One side of a robot's tilting wrist housing is driven; this is the journal for the other side. A motor's leads must pass through it.

Distances run outward from the seat in the housing. The seat is a recess of 85.08 mm diameter, 5 mm deep, with six tapped M8 holes at radius 32 and a 38 mm hole in the middle. A seal's lip runs on 85 mm between 8 and 16 mm. A taper roller bearing, 85 x 120 x 23, lies from 20 to 43 mm, with a 1 mm shim beyond it that must be backed.

Outside the bearing the leads lie in a loose coil, 790 mm long, under a cover whose inside is at 95 mm. The tilt winds it between 1.5 and 2.2 turns; wound tightest, its inner side is on average 53 mm from the axis, and nearer towards its inner end. The coil must not fall inward. Its 10 mm bundle ends at a clip on this piece, held by an M6 screw at radius 32 on a 25 mm spacer, and then enters the bore.

The wrist tilts ±120°. Radial load at the bearing is up to 7 kN.

Journal, shoulder and drum for the coil share one axis, so I turn them as one piece from C45 bar.

The journal is 85.03 mm, a light press in the bearing, and the same diameter centres it in the housing. At 44 mm a 96 mm shoulder backs the shim, and tightening the screws preloads the bearing. The bore is 38 mm, like the housing's hole, with a wide chamfer outside so that the leads don't chafe.

Six M8 screws sit in counterbores in the outer face. The load tries to tip the joint with 7 kN × 31.5 mm = 220 Nm, which is little against six screws at about 30 kN each.

Beyond the face a thin collar, 88 mm outside and 81 inside, runs on to 92 mm. It keeps the coil out and ends 3 mm short of the cover. The bundle has to cross it to reach the clip, so the mill cuts a gap in its outer 20 mm there.

CAD program (build123d, mm):

```python
"""Trunnion. z runs outward along the tilt axis; the seat in the housing is at z = 90."""

import math
from collections import namedtuple
from build123d import *

WRIST_SEAM = 138
PRESS = 0.03
SHIM = 1  # DIN 988, picked at assembly to preload a pair of taper bearings
THREAD = {3: (0.5, 2.5, 3.4, 6.5, 5.5, 2.5), 4: (0.7, 3.3, 4.5, 8, 7, 3), 5: (0.8, 4.2, 5.5, 10, 8.5, 4),
          6: (1, 5, 6.6, 11, 10, 5), 8: (1.25, 6.8, 9, 15, 13, 6), 10: (1.5, 8.5, 11, 18, 16, 8),
          12: (1.75, 10.2, 13.5, 20, 18, 10), 16: (2, 14, 17.5, 26, 24, 14), 20: (2.5, 17.5, 22, 33, 30, 17),
          24: (2, 22, 26, 40, 36, 19), 30: (3.5, 26.5, 33, 50, 45, 22), 36: (2, 34, 39, 58, 54, 27)}
X, Y, Z = Vector(1, 0, 0), Vector(0, 1, 0), Vector(0, 0, 1)


def facing(normal, x=0, y=0, z=0):
    """The work plane through a point that looks along a main direction."""
    return Plane((x, y, z), x_dir=Y * normal.X if normal.X else X, z_dir=normal)


def polar(r, angle):
    return r * math.cos(math.radians(angle)), r * math.sin(math.radians(angle))


def ring(r, count, start=0):
    return tuple(polar(r, start + 360 * k / count) for k in range(count))


def closed(spans):
    """A face from arcs (three points each) and single points, joined by lines."""
    edges = [Edge.make_three_point_arc(*s) for s in spans if len(s) == 3]
    edges += [Edge.make_line(a[-1], b[0]) for a, b in zip(spans, spans[1:] + spans[:1]) if (a[-1] - b[0]).length > 1e-6]
    face = Face(Wire.combine(edges)[0])
    return face if face.normal_at().Z > 0 else -face


def outline(*points, bevel=False):
    """A polygon of (u, v) or (u, v, corner radius); with bevel the third number is a chamfer."""
    spans = []
    for before, here, after in zip(points[-1:] + points[:-1], points, points[1:] + points[:1]):
        p = Vector(*here[:2])
        a, b = (Vector(*before[:2]) - p).normalized(), (Vector(*after[:2]) - p).normalized()
        half = math.radians(a.get_angle(b)) / 2
        if len(here) == 2:
            spans.append([p])
        elif bevel:
            spans += [[p + a * here[2]], [p + b * here[2]]]
        else:
            leg, rise = here[2] / math.tan(half), here[2] / math.sin(half) - here[2]
            spans.append([p + a * leg, p + (a + b).normalized() * rise, p + b * leg])
    return closed(spans)


def disc(r, u=0, v=0):
    return Pos(u, v) * Face(Wire.make_circle(r))


def pad(plane, face, height, draft=0, edge=0):
    """An extrusion from the plane, with draft, and its far edge rounded."""
    with BuildPart() as lump:
        extrude(plane * face, amount=height, dir=plane.z_dir)
        if draft:
            walls = [f for f in lump.faces() if abs(f.normal_at().dot(plane.z_dir)) < 0.01]
            add(lump.solid().draft(walls, plane, draft), mode=Mode.REPLACE)
        if edge:
            fillet(lump.faces().sort_by(Axis(plane.origin, plane.z_dir))[-1].edges(), edge)
    return lump.part


def turned(*profile):
    """A body of revolution about z from (r, z) or (r, z, chamfer)."""
    with BuildPart() as lump:
        revolve(Plane.XZ * outline(*profile, bevel=True), Axis.Z)
    return lump.part


Screws = namedtuple("Screws", "size length grip plane points")
Holes = namedtuple("Holes", "plane points d depth tap thread sunk_d sunk reamed through pointed", defaults=(0, 0, 0, 0, False, False, False))
Bore = namedtuple("Bore", "plane d depth lead close", defaults=(1, False))
Groove = namedtuple("Groove", "plane d width")  # in a bore, rising from the plane


def clear(screws, sunk=0, plane=None, depth=None):
    """Clearance holes for the screws, with a counterbore that rises by sunk above the head's seat."""
    sizes = THREAD[screws.size]
    return Holes(plane or screws.plane, screws.points, sizes[2], depth or screws.grip, sunk_d=sizes[3], sunk=sunk, through=True)


def threads(plane, points, size, length, through=False):
    pitch, drill = THREAD[size][:2]
    return Holes(plane, points, drill, length if through else math.ceil(length + 2 * pitch), size, length, through=through)


def tapped(screws, through=0, plane=None):
    """The tapped holes that the screws go into: blind, or through a wall of that thickness."""
    length = through or math.ceil(screws.length - screws.grip + 1.5 * THREAD[screws.size][0])
    return threads(plane or screws.plane.offset(-screws.grip), screws.points, screws.size, length, bool(through))


def machine(features):
    """Cuts the bores and holes out of the part that is being built."""
    cutters = []
    for f in features:
        if isinstance(f, Bore):
            mouth = [(f.d / 2, -f.lead), (f.d / 2 + f.lead, 0)] if f.lead else [(f.d / 2, 0)]
            cutters.append(f.plane * turned((0, -f.depth), (f.d / 2, -f.depth), *mouth, (0, 0)))
        elif isinstance(f, Groove):
            cutters.append(pad(f.plane, disc(f.d / 2), f.width))
        elif isinstance(f, Holes):
            steps = [(f.sunk_d, f.sunk, 0), (f.tap, 0, -f.thread), (f.d, -f.thread, -f.depth)]
            wall = [(d / 2, z) for d, top, bottom in steps if top > bottom for z in (top, bottom)]
            cutter = turned((0, wall[0][1]), *wall, (0, -f.depth - 0.3 * f.d * f.pointed))
            cutters += [f.plane.location * Pos(*point) * cutter for point in f.points]
    if cutters:
        add(cutters, mode=Mode.SUBTRACT)


Clip = namedtuple("Clip", "d plane")
CLIP_WALL = 2.5


def clip_screw(clip, length=12):
    return Screws(6, length, CLIP_WALL, clip.plane.offset(CLIP_WALL), ((0, clip.d / 2 + 10),))


TRUNNION_D = 85
TRUNNION_END = 90
TILT_BEARING_Z = 110
CABLE_COVER_H = 52
COIL_WRAP = 660
TRUNNION_FACE = 140
COIL_SPACER = (6.4, 12, 25)
TRUNNION_CLIP = Clip(10, Plane(Rot(0, 0, 180 - COIL_WRAP) * Pos(32, 0, TRUNNION_FACE + COIL_SPACER[2]) * Rot(0, 0, 60) * Pos(0, -15)))
TRUNNION_CLIP_SCREW = clip_screw(TRUNNION_CLIP, 40)._replace(grip=CLIP_WALL + COIL_SPACER[2])
TRUNNION_R, TRUNNION_SHOULDER = (TRUNNION_D + PRESS) / 2, TILT_BEARING_Z + 23 + SHIM
COLLAR_END = WRIST_SEAM + CABLE_COVER_H - 8
COLLAR_GAP = Plane(Rot(0, 0, 180 - COIL_WRAP - 18) * Pos(34, 0, TRUNNION_CLIP.plane.origin.Z - 3))  # for the clip: the collar is milled away beyond this
TRUNNION = ((19, TRUNNION_END, 2), (TRUNNION_R, TRUNNION_END, 1), (TRUNNION_R, TRUNNION_SHOULDER), (48, TRUNNION_SHOULDER), (48, TRUNNION_FACE, 1),
            (44, TRUNNION_FACE), (44, COLLAR_END, 1), (40.5, COLLAR_END, 1), (40.5, TRUNNION_FACE), (19, TRUNNION_FACE, 4))
TRUNNION_SCREWS = Screws(8, 50, 38, facing(Z, z=TRUNNION_END + 38), ring(32, 6, 30))
TRUNNION_CUTS = [clear(TRUNNION_SCREWS, 12), tapped(TRUNNION_CLIP_SCREW)]

with BuildPart() as trunnion:
    add(turned(*TRUNNION))
    with Locations(COLLAR_GAP):
        Box(20, 80, 30, align=(Align.MIN, Align.CENTER, Align.MIN), mode=Mode.SUBTRACT)
    machine(TRUNNION_CUTS)

result = trunnion.part
```
